Please design the plate that steadies an unguided spray head on the front of a line-marking cart. The head hangs on a pin. Its flat tab slips in from the operator's right, between your plate and the cart's 6 mm front plate, and is pinched there by hand.

Datum is an M6 thread in the front plate, for a hexagon bolt. A second M6 thread, for a clamping lever with a 13 mm seat, lies 24 mm above it and 2 mm to the right. The front plate ends 28 mm to the right of the datum. Your plate should reach at least 65 mm to the right, to guide the tab in. There is room for 100 mm to the right, 30 mm to the left, 45 mm up and 20 mm down.

Take a pull of 100 N, away from the cart, at the free end. It lives in wet grass and paint. We need 200 a year.

The plate is a flat strip that two M6 screws hold at one end, while the other end guides the tab. I cut it by laser from 5 mm S235 and paint it; it needs no bend and no tool.

It is 96 × 46 mm with fully round ends, so no corner catches a hand or a hose. It reaches 78 mm to the right of the datum, 50 mm past the front plate's edge, which gives the tab a long lead-in.

The weakest section runs through both screw holes. About 32 mm of width is left there, or 132 mm³. With 100 N at 78 mm that is 7.8 N m and 59 MPa, a quarter of the steel's yield.

Both holes are 6.6 mm, plain clearance for M6, so the plate can tip slightly when a tab lies behind it. At least 6.5 mm of metal stays between each hole and the edge, and the lever's 13 mm seat lies fully on the plate.

CAD program (CadQuery, mm):

```python
"""Clamp plate. The brief's datum thread lies at x = -50, y = 102; x runs to the operator's left, y up, and z away from the cart, from the front plate's face."""

import cadquery as cq

PLATE_T = 5
MOUNT_LEVER = (-52, 126)
MOUNT_BOLTS = [(-50, 102), (86, 128)]
CLEAR = {3: 3.4, 4: 4.5, 5: 5.5, 6: 6.6, 8: 9, 10: 10.5}

plate = (
    cq.Workplane("XY")
    .center(-80, 114)
    .slot2D(96, 46)
    .extrude(PLATE_T)
)
holes = (
    cq.Workplane("XY")
    .pushPoints([MOUNT_LEVER, MOUNT_BOLTS[0]])
    .circle(CLEAR[6] / 2)
    .extrude(PLATE_T)
)

result = plate.cut(holes)
```
